At the base of a robot the motor cables rise through the middle of a reducer full of grease. They need a fixed pipe that keeps the two apart.

It hangs from the underside of an iron ring; take that face as zero, up as positive. The ring has a 90 mm bore, 23 deep, an O-ring seat round the bore's lower mouth and four M5 threads on a 108 circle. Gears with a 94 mm bore turn round the pipe at up to about 700 rpm. At 175 to 183 mm a 90 × 110 × 8 lip seal in the turret runs on it, at 20 rpm. The turret's top is at 189.

Inside, the cables need 70 mm free within a rubber bush 6 mm thick, which is pushed in from below. They twist half a turn either way. Quantity: 300 a year.

The lip seal decides the surface: it wants a smooth, round steel track of 90 mm. So I turn the sleeve from C45 in one piece with its flange.

The cables and their bush ask for 82 inside, which leaves a 4 mm wall and 2 mm to the turning gears. The tube rises 183 mm, just to the top of the seal and 6 below the top of the turret. Its upper edge has a lead-in outside, where the lip slides on, and a 0.7 mm chamfer inside, where cables may touch. A plain 1 mm chamfer outside could cut the lip: it narrows the end only to 88 mm, at 45°, and seal makers ask for about 85.5 at 30° or less. So the lead-in is 2.3 mm deep and 4 long, which is just under 30° and narrows the end to 85.4, and its corners are rounded to 0.5. With the small chamfer inside, a rim of 1 mm is left, of which the rounding takes 0.3. The lip runs at about 177, still almost 2 below the lead-in.

The flange is 120 across and 6 thick. Four M5 screws pull it up against the O-ring, which seals the joint with the iron ring. A separate flange would add a joint that also had to be sealed.

CAD program (OpenSCAD, mm):

```openscad
// Sleeve 1.

$fn = 180;

eps = 0.01;

FIT = 0.04;
CLEAR = 5.5;  // clearance hole of an M5 screw

SEAL_1 = 90;
RING_UNDER = 215;
SLEEVE_BOLTS = 108;
SLEEVE_BOLT_COUNT = 4;
SLEEVE_1_FLANGE = 120;
FLANGE_T = 6;
HUMP_TOP = 404;
WALL = 4;

SLEEVE_1_LENGTH = HUMP_TOP - 6 - RING_UNDER;

// where the seal's lip slides on: depth and length, and the radius of its corners; the chamfer inside the same end
LEAD_IN = [2.3, 4];
LEAD_R = 0.5;
RIM_CHAMFER = 0.7;

FOOT_CHAMFER = 1.5;
FLANGE_CHAMFER = 0.5;

function arc(centre, r, from, to, steps = 12) =
    [for (k = [0:steps]) let (a = from + (to - from) * k / steps) centre + r * [cos(a), sin(a)]];

// The lip's lead-in and the chamfer inside are at the top end.
module sleeve_1_profile() {
    outside = (SEAL_1 - FIT) / 2;
    inside = outside - WALL;
    end = SLEEVE_1_LENGTH;
    deep = LEAD_IN[0];
    long = LEAD_IN[1];
    slope = atan2(deep, long);

    polygon(concat(
        [
            [inside, -FLANGE_T + FOOT_CHAMFER],
            [inside + FOOT_CHAMFER, -FLANGE_T],
            [SLEEVE_1_FLANGE / 2 - FLANGE_CHAMFER, -FLANGE_T],
            [SLEEVE_1_FLANGE / 2, -FLANGE_T + FLANGE_CHAMFER],
            [SLEEVE_1_FLANGE / 2, 0],
            [outside, 0]
        ],
        arc([outside - LEAD_R, end - long - LEAD_R * tan(slope / 2)], LEAD_R, 0, slope),
        arc([outside - deep - LEAD_R * tan((90 - slope) / 2), end - LEAD_R], LEAD_R, slope, 90),
        [
            [inside + RIM_CHAMFER, end],
            [inside, end - RIM_CHAMFER]
        ]
    ));
}

module screws() {
    for (k = [0:SLEEVE_BOLT_COUNT - 1])
        rotate([0, 0, (k + 0.5) * 360 / SLEEVE_BOLT_COUNT])
            translate([SLEEVE_BOLTS / 2, 0, -FLANGE_T - eps])
                cylinder(d = CLEAR, h = FLANGE_T + 2 * eps);
}

difference() {
    rotate_extrude() sleeve_1_profile();
    screws();
}
```
